A robot's laser scanner looks out through a horizontal slot, and this sheet is the slot's floor ahead of the drive wheels, 7 mm below the scanner. From the body's centre (x across, y rearward), the surrounding shell is 546 × 736 mm inside with 98 mm corners; 2 mm core walls, 42 mm high, stand on the floor, running at 45° from a nose, whose faces would meet at y −242 but for its 30 mm radius, to x ±250 at y 8, where an open seam parts them, and then straight back, past the wheels, to a rear floor on two posts of its own, and wheel covers need the floor to end at y 112. M4 posts stand at (±236, −175) and (±132, −331), a sill has 12 mm pegs at (±25, −326) and a 28 mm plug goes at (−64, −319); it carries only the walls and passing hands, and 400 are needed a year.

No payload reaches this sheet, so 2 mm S235 is enough, laser cut flat and welded to the core walls. The walls stiffen it: the side strips run 287 mm past their last post, but each has a 42 mm upright along the straight part of its inner edge. At the walls' seam, y 8, a strip is bare sheet, 24.5 × 2 mm, and alone would yield under about 37 N at its end, 104 mm further back; the upright holds it up there because its far end stands on the rear floor.

The outside follows the shell with a 1.5 mm gap, so the shell can be lowered past it. The inside is cut along the core's wedge, 3 mm inside the walls' outer face. Each 2 mm wall therefore stands fully on the sheet, with a 1 mm ledge behind it for the weld. That leaves side strips 24.5 mm wide.

Both strips end square at y 112, where the wheel covers slide on. The four post holes are 4.5 mm for M4. The sill's holes are 12.4 mm, 0.4 mm over its pegs, and a 28 mm hole takes the plug.

The part in FreeCAD (millimetres):

```python
"""Slot floor."""

import math
import FreeCAD as App
import Part
from FreeCAD import Vector

LENGTH = 740
WIDTH = 550
CORNER = 100
SIDES = (-1, 1)
SHELL_T = 2
FLOOR_T = 2
FLOOR_GAP = 1.5


def pairs(*points):
    return [(side * x, y) for x, y in points for side in SIDES]


def about(centre, points):
    return [(centre[0] + x, centre[1] + y) for x, y in points]


CLEARANCE = {3: 3.4, 4: 4.5, 5: 5.5, 6: 6.6, 8: 9}  # ISO 273, medium
CORE_X = 250
CORE_REAR = 340
CORE_NOSE = -242
NOSE_R = 30
CORE_T = 2
WHEEL_GAP = 88
SILL_Y = -326
SILL_PEGS = pairs((25, 0))
SILL_PEG_D = 12
PLUG_AT = (-64, -319)
PLUG_HOLE = 28
FLOOR_SCREW_INSET = 39
FLOOR_POSTS = [(-1, 0, -175), (1, 0, -175), (0, -1, -132), (0, -1, 132), (0, 1, -132), (0, 1, 132)]


def on_wall(lug, inset):
    """A lug (outward x, outward y, place along its wall) gives the point that lies so far inside the outline."""
    nx, ny, along = lug
    return (nx * (WIDTH / 2 - inset), along) if nx else (along, ny * (LENGTH / 2 - inset))


FLOOR_SCREWS = [on_wall(post, FLOOR_SCREW_INSET) for post in FLOOR_POSTS]
AXLE_Y = 156


def holes(d, at):
    return [Part.makeCylinder(d / 2, FLOOR_T, Vector(x, y, 0)) for x, y in at]


def upright_edges(shape, y):
    """The vertical edges that stand at y."""
    return [e for e in shape.Edges
            if abs(e.CenterOfMass.y - y) < 0.01 and abs(e.CenterOfMass.z - FLOOR_T / 2) < 0.01]


def core_outline(inset):
    """The wedge-nosed core between the shells."""
    x, rear, nose = CORE_X - inset, CORE_REAR - inset, CORE_NOSE + inset * math.sqrt(2)
    points = [(0, nose), (x, nose + x), (x, rear), (-x, rear), (-x, nose + x), (0, nose)]
    wire = Part.makePolygon([Vector(px, py, 0) for px, py in points])
    core = Part.Face(wire).extrude(Vector(0, 0, FLOOR_T))
    return core.makeFillet(NOSE_R - inset, upright_edges(core, nose))


def floor_blank():
    """The slot's floor ahead of the wheels."""
    inset = SHELL_T + FLOOR_GAP
    x, front, back = WIDTH / 2 - inset, -LENGTH / 2 + inset, AXLE_Y - WHEEL_GAP / 2
    blank = Part.makeBox(2 * x, back - front, FLOOR_T, Vector(-x, front, 0))
    blank = blank.makeFillet(CORNER - inset, upright_edges(blank, front))
    return blank.cut(core_outline(CORE_T + 1))


floor = floor_blank()
floor = floor.cut(
    holes(CLEARANCE[4], [p for p in FLOOR_SCREWS if p[1] < 0])
    + holes(SILL_PEG_D + 0.4, about((0, SILL_Y), SILL_PEGS))
    + holes(PLUG_HOLE, [PLUG_AT])
)

result = floor.removeSplitter()
Part.show(result)
```
